Please design a closure for the open end of a glass capillary. The tube is 0.44 mm outside, coated with polyimide and cut square. Between uses the closure keeps air and moisture out of the bore, on a shelf at room temperature; it is always taken off before the tube is heated.

A technician pulls it off and pushes it back on by hand, many times, and can hardly see the hole. The tube is easily broken: held 20 mm from its tip, it buckles at 0.33 N if the tip is free to wander, and at 2.7 N if the fingers on the closure guide it. The closure must also stop at a definite depth and stay on by itself. Nothing nearby limits its size. Both ends of every tube get one, which makes 40,000 a year.

Silicone stretches over the tube and recovers each time, so the cap needs no second piece to grip or seal. The blind bore is 0.35 mm and opens by a quarter on the 0.44 mm tube, along a land 1.5 mm long.

Ahead of the land, a cone 1.3 mm wide at the mouth and 1.5 mm long finds the tip. The floor, 3 mm in, is the stop.

The push is estimated at 0.29 MPa x 2.1 mm2 x 0.5 = 0.3 N. That is too near 0.33 N for an unguided tip but far below 2.7 N, so the cap must be held in the fingers as it goes on. First samples must confirm the force.

Outside it is 3 mm across and 5 mm long, with a 0.5 mm radius at the closed end. It is pressed in a mould that parts at the mouth. The cone stiffens the core pin, so only its last 1.5 mm is thin.

CAD program (build123d, mm):

```python
"""End cap. The floor of its blind bore is at z = 0, its mouth below."""

from build123d import *

CAP_D = 3
CAP_LENGTH = 5
CAP_EDGE = 0.5
CAP_BORE = 0.35  # stretched by a quarter over the tube
CAP_LAND = 1.5  # the length that seals
CAP_MOUTH = 1.3  # a long cone leads the tube in
CAP_DEPTH = 3

with BuildPart() as cap:
    with BuildSketch(Plane.XY.offset(-CAP_DEPTH)):
        Circle(CAP_D / 2)
    extrude(amount=CAP_LENGTH)
    fillet(cap.edges().sort_by(Axis.Z)[-1], CAP_EDGE)
    with BuildSketch(Plane.XZ):
        Polygon((0, 0), (0, -CAP_DEPTH), (CAP_MOUTH / 2, -CAP_DEPTH), (CAP_BORE / 2, -CAP_LAND), (CAP_BORE / 2, 0),
                align=None)
    revolve(axis=Axis.Z, mode=Mode.SUBTRACT)

result = cap.part
```
